- The part carries a compression spring and passes its thrust to a lever that opens a circuit breaker.
- Datum: the axis of the lever's shoulder screw, Ø13, with 10 mm under its head shared with a 1.5 mm shim.
- Spring: 42 mm outside, 30 mm inside, between two loose ring seats 3 mm thick with 28.6 mm bores. The near seat's back stands 19 mm from the datum.
- The far seat rests on a fixed lug, 8 mm thick. Its face is 137 mm from the datum when closed and 154.25 mm when open. The part slides through the lug in a slot 27.6 mm wide, open at one side. A notch 9 mm wide and 33 mm long crosses the slot.
- Thrust: 1,500 N closed, 1,100 N open; 10,000 strokes.
- The spring must stay captive until it is fitted, in the open position, and nothing may touch in service.
- Dry air. 800 a year.

A flat strip does everything here, so I cut it by laser from 8 mm mild steel and zinc-plate it. With the 1.5 mm shim it takes 9.5 of the screw's 10 mm.

The strip is 27 mm wide. Its diagonal, √(27² + 8²) = 28.2 mm, just passes the seats and the spring. At 19 mm from the eye the head widens to 41 mm, and these two shoulders take the near seat: 1,500 N on some 2 × 5 × 8 mm of contact is 19 MPa. The eye is drilled and reamed to 13 mm, and bears at 14 MPa.

Ending 175 mm from the eye's axis, the strip still reaches nearly 13 mm past the lug when open.

A 6 mm hole at 159.25 mm takes a cross pin that holds the far seat before fitting. In the open position the pin then lies in the lug's notch, 2 mm behind the seat, so it is free. Closing moves it further away.

A pin 30 mm long does not hold the seat safely. It overlaps the 28.6 mm bore by (30 − 28.6) / 2 = 0.7 mm at each end; its chamfers take most of that, and the loose seat can shift as far on the strip, so the spring can fly off with about 1,070 N. The pin is therefore 6 × 40 mm, and overlaps by (40 − 28.6) / 2 = 5.7 mm; with the seat shifted, 5 mm are left.

This pin does not enter a notch 33 mm long. I ask the lug's designer to lengthen the notch to 43 mm, which clears the pin by 1.5 mm at each end; the rod can't be fitted to a lug without it.

CAD program (build123d, mm):

```python
"""Opening rod. A pin through it keeps the spring captive until it stands in the lug."""

from math import cos, dist, radians, sin
from build123d import *

def polar(radius, angle, centre=(0, 0)):
    return centre[0] + radius * cos(radians(angle)), centre[1] + radius * sin(radians(angle))


def reflected(half):
    """An outline from its upper half."""
    return [*half, *[(u, -v, *rest) for u, v, *rest in half[::-1]]]


POLE_X = -63
MAIN_SWING = 22
MAIN_AXIS = (POLE_X - 40, 130)
KEEPER_SLACK = 2
SHAFT_LEVER_R = 48
OPENING_ANGLE = -28
OPENING_ROD_T = 8
OPENING_PIN, OPENING_WAY, OPENING_SHOULDER, OPENING_SEAT_T = polar(SHAFT_LEVER_R, OPENING_ANGLE, MAIN_AXIS), 30, 19, 3
OPENING_ROD_L = 175
OPENING_ROD_W = 27
OPENING_HEAD_W = 41
OPENING_EYE_R = 11
OPENING_WASHER = (13, 19, 1.5)
OPENING_SPRING = dict(wire=6, outer=42, active_coils=13, free_length=180, fitted_length=112)  # 22 N/mm; open, 1110 N: 53 N m against the 28 that would close
OPENING_ENDS = [OPENING_SHOULDER + OPENING_SEAT_T + k * OPENING_SPRING["fitted_length"] for k in (0, 1)]
OPENING_LUG = polar(OPENING_ENDS[1] + OPENING_SEAT_T, OPENING_WAY, OPENING_PIN)
KEEPER_PIN = (6, 40)  # diameter and length; it overlaps the loose seat's bore by 5.7 at each end
KEEPER_AT = dist(polar(SHAFT_LEVER_R, OPENING_ANGLE - MAIN_SWING, MAIN_AXIS), OPENING_LUG) + KEEPER_SLACK + KEEPER_PIN[0] / 2


def outline(points, plane=Plane.XY):
    """A closed sketch through (u, v) or (u, v, corner radius)."""
    flat = list(dict.fromkeys(p[:2] for p in points))
    if sum(a[0] * b[1] - a[1] * b[0] for a, b in zip(flat, flat[1:] + flat[:1])) < 0:
        flat.reverse()
    with BuildSketch() as sketch:
        Polygon(*flat, align=None)
        for radius in sorted({p[2] for p in points if len(p) > 2}):
            fillet([v for v in sketch.vertices() if any(p[2:] == (radius,) and dist(p[:2], (v.X, v.Y)) < 1e-4 for p in points)], radius)
    return plane * sketch.sketch


def pierce(diameter, *places):
    """Cuts round holes in the open sketch, at its origin if no place is given."""
    with Locations(*(places or [(0, 0)])):
        Circle(diameter / 2, mode=Mode.SUBTRACT)


with BuildPart() as rod:
    with BuildSketch():
        add(outline(reflected([(-OPENING_EYE_R, 9, 9), (OPENING_SHOULDER, OPENING_HEAD_W / 2, 1), (OPENING_SHOULDER, OPENING_ROD_W / 2),
                               (OPENING_ROD_L, OPENING_ROD_W / 2, 4)])))
        pierce(OPENING_WASHER[0])
        pierce(KEEPER_PIN[0], (KEEPER_AT, 0))
    extrude(amount=OPENING_ROD_T / 2, both=True)

result = rod.part
```
